Two of these carry the hatch on top of a robotic mower. Each holds one hinge pin.

Positions are for one side: y from the mower's middle, z from the ground, all at the same x.
- The pin is 4 mm across and lies along y at z 227.
- The hatch's lug turns on it; its inner face is at y 78.5.
- The shell offers a boss for a 3.5 mm screw at y 65, its top at z 215, and a 3 mm locating peg at y 55.

The hatch opens by 92 degrees against two straps. If somebody pushes its free edge with 20 N, each pin passes on about 30 N, in any direction across its axis.

Rain gets under the hatch. The same piece should serve both sides. At two per mower we need 40,000 a year.

An angle of sheet steel joins the boss to the pin above it in little room. I make it from 2.5 mm S355, pierced, bent and cut off in a progressive die, then zinc plated against the damp.

The foot reaches 25 mm from the ear and is 12 mm wide. Its 3.9 mm hole takes the screw, and a 3.3 mm hole drops over the peg, so that a single screw can't let the bracket turn. The ear stands 14.5 mm above the foot, with a 4.1 mm hole for the pin. Its outer face is at y 77.5, which leaves the lug 1 mm.

The pin's 30 N acts about 15 mm beyond the screw. At the screw hole the foot is 8.1 mm wide net, and bends with 450 / 8.4 = 54 MPa, far below the steel's 355 MPa.

The bracket is symmetrical about its middle, so turning it round gives the other side's.

The model, in CadQuery:

```python
"""Hinge bracket. Its inside corner is the origin; the foot lies along -y and the ear stands up."""

import cadquery as cq

HINGE_Y = 80
HINGE_Z = 227
SCREWS = {2.9: (2.3, 3.3, 6.4), 3.5: (2.8, 3.9, 7.4), 4.2: (3.3, 4.6, 8.6), 5: (4, 5.5, 10.4)}
HINGE_FOOT = 215
HINGE_SCREW_Y = 65
HINGE_PEG_Y = 55


def angle_section(a, b, t, radius):
    """An L of sheet with its inside corner at the origin: one leg runs a along -y, the other b up z."""
    return (
        cq.Workplane("YZ")
        .moveTo(-a, 0)
        .lineTo(-radius, 0)
        .tangentArcPoint((0, radius), relative=False)
        .lineTo(0, b)
        .lineTo(t, b)
        .lineTo(t, radius)
        .tangentArcPoint((-radius, -t), relative=False)
        .lineTo(-a, -t)
        .close()
    )


BRACKET_T = 2.5
BRACKET_Y, BRACKET_W, BRACKET_RISE = HINGE_Y - 2.5 - BRACKET_T, 12, HINGE_Z - HINGE_FOOT - BRACKET_T
BRACKET_FOOT, BRACKET_EAR = BRACKET_Y - HINGE_PEG_Y + 5, BRACKET_RISE + 5
BRACKET_HOLES = [(HINGE_SCREW_Y - BRACKET_Y, SCREWS[3.5][1]), (HINGE_PEG_Y - BRACKET_Y, 3.3), (BRACKET_RISE, 4.1)]

*foot, (rise, pin) = BRACKET_HOLES
bracket = angle_section(BRACKET_FOOT, BRACKET_EAR, BRACKET_T, BRACKET_T).extrude(BRACKET_W / 2, both=True)
for y, d in foot:
    bracket = bracket.cut(cq.Workplane("XY").center(0, y).circle(d / 2).extrude(-BRACKET_T))
bracket = bracket.cut(cq.Workplane("XZ").center(0, rise).circle(pin / 2).extrude(-BRACKET_T))

result = bracket
```
